Eighty-five of these stand in a row 115 mm long, at 1.35 mm pitch, and pass 95 W to air at 35 °C that arrives at 1.5 m/s. With 100,000 coolers a year, that makes 8.5 million. Air flows from front to back and must not escape above or below; the row may cost it 40 Pa at most. Taking the middle of the pipes as datum, the air baffle allows 22 mm to the front and 25 mm to the back. Four flat heat pipes run through the row at its foot, 34.7 mm wide together and 3 mm high, with their undersides level with the foot, and are soldered to nearly every piece. Most of the feet are also soldered to a deck just below. There is 36.9 mm of height. The row has to be handled as one before soldering, and labels are stuck on top.

At 8.5 million a year this has to come off a progressive die, as one strip part with straight folds. Aluminium 1050 folds easily and conducts well; nickel plating lets solder wet it.

The sheet is 0.3 mm thick, which leaves a 1.05 mm gap. Friction at about 2.2 m/s is then 12 x 1.9e-5 x 0.047 x 2.2 / 0.00105² = 21 Pa. At 31.5 mm high the fin's efficiency is about 0.6, so more height would add little.

Flanges above and below reach the next fin. They set the pitch, close the channel and give the labels a face. The foot has a notch 35.2 mm wide, 0.25 mm clear of the pipes on each side, and a flange along its top lies on the pipes as a solder land. Small reliefs end that fold.

Four dovetails, two above and two below, lie in windows of the next fin's flanges with 0.03 mm of play, and hold the row together. Shallow nicks in the upright edges are where the fin is cut from its carrier.

CAD program (CadQuery, mm):

```python
"""Fin, with its flanges folded square to the web."""

from math import sqrt
import cadquery as cq

PIPE_H = 3
FIN_PITCH = 1.35
FIN_T = 0.3
FIN_H = 31.5
FIN_FRONT = -22
FIN_BACK = 25
NOTCH_W, RELIEF_W, RELIEF_DEPTH = 35.2, 0.5, 0.2
NICK_ZS, NICK_W, NICK_DEPTH = (12, 19), 5, 0.3  # in both upright edges, where the fin is cut from its carrier
DIP_Y, DIP_W, DIP_DEPTH = 11.5, 2, 0.2  # two shallow dips in the edge of each long flange
FOLD_IN = 0.3
FOLD_OUT = FOLD_IN + FIN_T
FLANGE_L = FIN_PITCH - sqrt(FOLD_OUT**2 - FOLD_IN**2)
LOCK_YS, LOCK_NECK, LOCK_HEAD, LOCK_L, LOCK_PLAY = (-19.7, 21.5), 1.4, 2.3, 0.4, 0.03
FLANGES = [(FIN_FRONT, FIN_BACK, FIN_H, 1, LOCK_YS),
           (FIN_FRONT, -NOTCH_W / 2, 0, -1, LOCK_YS[:1]),
           (NOTCH_W / 2, FIN_BACK, 0, -1, LOCK_YS[1:]),
           (RELIEF_W - NOTCH_W / 2, NOTCH_W / 2 - RELIEF_W, PIPE_H, -1, ())]


def fin_web():
    """The flat of a fin between its folds, with a notch for the pipes."""
    relief_y = (NOTCH_W - RELIEF_W) / 2
    return (
        cq.Workplane("YZ")
        .moveTo(FIN_FRONT, FOLD_OUT)
        .rect(FIN_BACK - FIN_FRONT, FIN_H - 2 * FOLD_OUT, centered=False)
        .extrude(FIN_T)
        .pushPoints([(0, 0)])
        .rect(NOTCH_W, 2 * (PIPE_H + FOLD_OUT))
        .cutBlind(FIN_T)
        .pushPoints([(-relief_y, PIPE_H + FOLD_OUT), (relief_y, PIPE_H + FOLD_OUT)])
        .rect(RELIEF_W, 2 * RELIEF_DEPTH)
        .cutBlind(FIN_T)
        .pushPoints([(y, z) for y in (FIN_FRONT, FIN_BACK) for z in NICK_ZS])
        .rect(2 * NICK_DEPTH, NICK_W)
        .cutBlind(FIN_T)
    )


def dovetail(y, at, play=0):
    """The outline of a dovetail as (distance from the end of the fold, y)."""
    half = [(at - FLANGE_L, LOCK_NECK / 2 + play), (at, LOCK_NECK / 2 + play), (at + LOCK_L, LOCK_HEAD / 2 + play)]
    return [(s, y + w) for s, w in half] + [(s, y - w) for s, w in reversed(half)]


def fin_flange(y0, y1, z, up, locks):
    """A flange and its fold, with its dovetails and windows."""
    edge = z - up * FOLD_OUT
    inner = z - up * FIN_T
    diagonal = sqrt(0.5)
    flange = (
        cq.Workplane("XZ", origin=(0, y1, 0))
        .moveTo(0, edge)
        .threePointArc((FOLD_OUT * (1 - diagonal), edge + up * FOLD_OUT * diagonal), (FOLD_OUT, z))
        .lineTo(FOLD_OUT + FLANGE_L, z)
        .lineTo(FOLD_OUT + FLANGE_L, inner)
        .lineTo(FOLD_OUT, inner)
        .threePointArc((FOLD_OUT - FOLD_IN * diagonal, edge + up * FOLD_IN * diagonal), (FIN_T, edge))
        .close()
        .extrude(y1 - y0)
    )
    plan = cq.Plane(origin=(FOLD_OUT, 0, z), xDir=(1, 0, 0), normal=(0, 0, 1))
    for y in locks:
        tab = cq.Workplane(plan).polyline(dovetail(y, FIN_PITCH)).close().extrude(-up * FIN_T)
        window = cq.Workplane(plan).polyline(dovetail(y, 0, LOCK_PLAY)).close().extrude(FOLD_OUT, both=True)
        flange = flange.union(tab).cut(window)
    for y in (-DIP_Y, DIP_Y):
        if y0 < y < y1:
            dip = (
                cq.Workplane(plan)
                .polyline([(FLANGE_L, y - DIP_W / 2), (FLANGE_L - DIP_DEPTH, y), (FLANGE_L, y + DIP_W / 2)])
                .close()
                .extrude(FOLD_OUT, both=True)
            )
            flange = flange.cut(dip)
    return flange


fin = fin_web()
for y0, y1, z, up, locks in FLANGES:
    fin = fin.union(fin_flange(y0, y1, z, up, locks))

result = fin
```
